- Iron core of a direct-drive motor in a robot drive: 2 N m continuous, 6 N m peak. Two a drive, 600 a year.
- Rotor: 20 magnets, 94 mm across and 22 mm long. A fixed steel can, 95.9 mm outside, stands between rotor and core; the core is lowered over it.
- Eighteen coils, each wound in place by a needle with 0.45 mm wire.
- Housing: 128 mm bore, with a ledge of 118.5 mm inner diameter under the core. It takes the coils' 8 W, since the core stands in vacuum. Six M2.5 threads in the ledge, on 123 mm, at 40° and every 60°.
- In one of the two motors, two cable bundles, up to 3.2 mm thick, pass between core and housing at 0° and 20°.
- Baked at 80 °C.

The magnetic gap decides the torque, so the bore comes close to the can: 96.3 mm, or 0.2 mm of room all round. The gap to the magnets is then 1.15 mm. Bore and outside are ground in one holding, which keeps that gap even.

The core is 22 mm high, as long as the magnets, and needs about 63 sheets of 0.35 mm M270-35A. For 600 cores a year I have them laser cut and bonded, which saves a punching die. Epoxy insulates the slots.

Each tooth is 6 mm wide, with a 14 mm shoe that gathers the magnets' flux. The shoes leave mouths of 2.8 mm for the needle. A tooth's flux splits in two behind it, so the ring needs 3 mm; it has at least 4.5 mm behind the slots.

The cables run in two notches, 4 mm wide and 3.5 mm deep. They lie behind teeth, where 3 mm of iron remains on either side. The screw holes lie behind teeth too.

CAD program (build123d, mm):

```python
"""Stator core. A bonded stack of laminations, with one tooth for each coil; its bore and its outside are ground.

The brief's 0° lies at -5° here (CAP_ANGLE); z = 0 on the housing's ledge.
"""

import math
from collections import namedtuple
from build123d import *

Groove = namedtuple("Groove", "width depth")
Screws = namedtuple("Screws", "standard d length places thread_depth vented", defaults=[0, False])
FIT = 0.04
CAP_SCREW = "ISO4762"
CLEARANCE = {2: 2.4, 2.5: 2.9, 3: 3.4, 4: 4.5, 5: 5.5}
CAP_ANGLE = -5
STATOR_D = 128
STACK_H = 22
STATOR_SEAT_D = 118.5
STATOR_CIRCLE = 123
SLOTS, SLOT_ROOT_R, TOOTH_W = 18, 58.5, 6  # 1.6 T in a tooth
SHOE_R, SHOE_W, SHOE_T = 50.5, 14, 4  # the tooth's tip, before the bore trims it; its horns carry the magnets' flux unsaturated
CAN_D = 96
CAN_PLAY = 0.3
DUCT_D = 4
DUCT_NOTCH = Groove(DUCT_D, 3.5)  # in the stator's back; on either side it leaves half a tooth's width of iron
DUCT_ANGLES = ENCODER_DUCT, MOTOR_DUCT = CAP_ANGLE, CAP_ANGLE + 20


def polar(r, angle):
    return r * math.cos(math.radians(angle)), r * math.sin(math.radians(angle))


def circle(d, count, first=0):
    return [polar(d / 2, first + 360 * k / count) for k in range(count)]


STATOR_SCREWS = Screws(CAP_SCREW, 2.5, 30, circle(STATOR_CIRCLE, count=6, first=CAP_ANGLE + 40), thread_depth=9)
DOWNWARD = (Align.CENTER, Align.CENTER, Align.MAX)


def level(z):
    """A face that looks up."""
    return Pos(0, 0, z)


def on(face, points):
    return [Pos(point) * face for point in points]


def drilled(face, points, d, depth):
    with Locations(*on(face, points)):
        Cylinder(d / 2, depth, align=DOWNWARD, mode=Mode.SUBTRACT)


def cleared(face, screws, depth):
    drilled(face, screws.places, CLEARANCE[screws.d], depth)


stock = 0

with BuildPart() as core:
    with BuildSketch():
        Circle((STATOR_D - FIT) / 2 + stock)
        RegularPolygon(SLOT_ROOT_R, SLOTS, major_radius=False, rotation=CAP_ANGLE + 180 / SLOTS, mode=Mode.SUBTRACT)
        with PolarLocations(SHOE_R, SLOTS, CAP_ANGLE):
            Rectangle(STATOR_SEAT_D / 2 - SHOE_R, TOOTH_W, align=(Align.MIN, Align.CENTER))
            Rectangle(SHOE_T, SHOE_W, align=(Align.MAX, Align.CENTER))
        Circle((CAN_D + CAN_PLAY) / 2 - stock, mode=Mode.SUBTRACT)
        with Locations(*[Rot(0, 0, angle) * Pos(STATOR_D / 2, 0) for angle in DUCT_ANGLES]):
            SlotOverall(2 * DUCT_NOTCH.depth, DUCT_NOTCH.width, mode=Mode.SUBTRACT)  # cable ways, behind teeth
    extrude(amount=STACK_H)
    cleared(level(STACK_H), STATOR_SCREWS, STACK_H)

result = core.part
```
